Users of a small pan and tilt turret bolt their cameras and sensors to this piece, which rides on a tilting metal bracket.

- The bracket offers a flat face 28 mm wide and 44 mm long, the long way along the tilt axis. It is 2 mm thick, with a 5 mm hole in its centre and four 2.7 mm holes for M2.5 on a 17 mm circle, the first 22.5 degrees clockwise from the short direction, seen from above. Both its sides can be reached.
- Camera cradles have four M3 screws on a rectangle of 34 mm across and 54 mm along the tilt axis.
- Payload: 1.2 kg. A hand may press with 100 N anywhere, even on an end.
- The tilt axis lies 34.5 mm below the bracket's face. No point of this piece may swing more than 60 mm from it.
- Dry indoor use, 300 a year, and no moulds.

The cradle's pattern sets the size: 34 by 54 mm of holes need a plate of about 48 by 68 mm, which leaves 7 mm from each hole's centre to the long and short edges. The corners are clipped by 8.5 mm.

I choose ABS sheet 4.5 mm thick. Pressed with 100 N on its end, the plate overhangs the bracket's flat by 34 - 22 = 12 mm, and 1200 / (48 × 4.5² / 6) gives 7.4 MPa, far below the yield of ABS at about 40. Its upper edge swings 46 mm from the tilt axis.

The cradle holes are 4 mm, which gives M3 screws some float. The four bracket holes are 2.7 mm, for bolts that go right through to nuts under the bracket, so no thread has to live in plastic. A 5 mm centre hole continues the bracket's own. Outline and larger holes are milled on a router, since a laser would melt the edges of ABS this thick and give off poisonous fumes, hydrogen cyanide among them; the bracket's holes are drilled in a jig.

The part in build123d (millimetres):

```python
"""Payload plate."""

import math
from build123d import *

M25_CLEAR = 2.7
PLATE_T = 4.5
PAYLOAD_W, PAYLOAD_L, PAYLOAD_CLIP = 48, 68, 8.5
PAYLOAD_GRID, PAYLOAD_HOLE, PAYLOAD_CENTRE = (34, 54), 4, 5
PAYLOAD_PCD, PAYLOAD_CLOCK = 17, 22.5


def circle_points(diameter, count, start=0, span=360):
    """Points at even steps on a bolt circle; over less than a turn, both ends carry one."""
    step = span / (count if span == 360 else count - 1)
    angles = [math.radians(start + k * step) for k in range(count)]
    return [(diameter / 2 * math.cos(a), diameter / 2 * math.sin(a)) for a in angles]


PAYLOAD_POINTS = circle_points(PAYLOAD_PCD, 4, -PAYLOAD_CLOCK)

with BuildPart() as plate:
    with BuildSketch() as outline:
        Rectangle(PAYLOAD_W, PAYLOAD_L)
        chamfer(outline.vertices(), PAYLOAD_CLIP)
    extrude(amount=PLATE_T)
    Hole(PAYLOAD_CENTRE / 2)
    with GridLocations(*PAYLOAD_GRID, 2, 2):
        Hole(PAYLOAD_HOLE / 2)
    with Locations(*PAYLOAD_POINTS):
        Hole(M25_CLEAR / 2)

result = plate.part
```
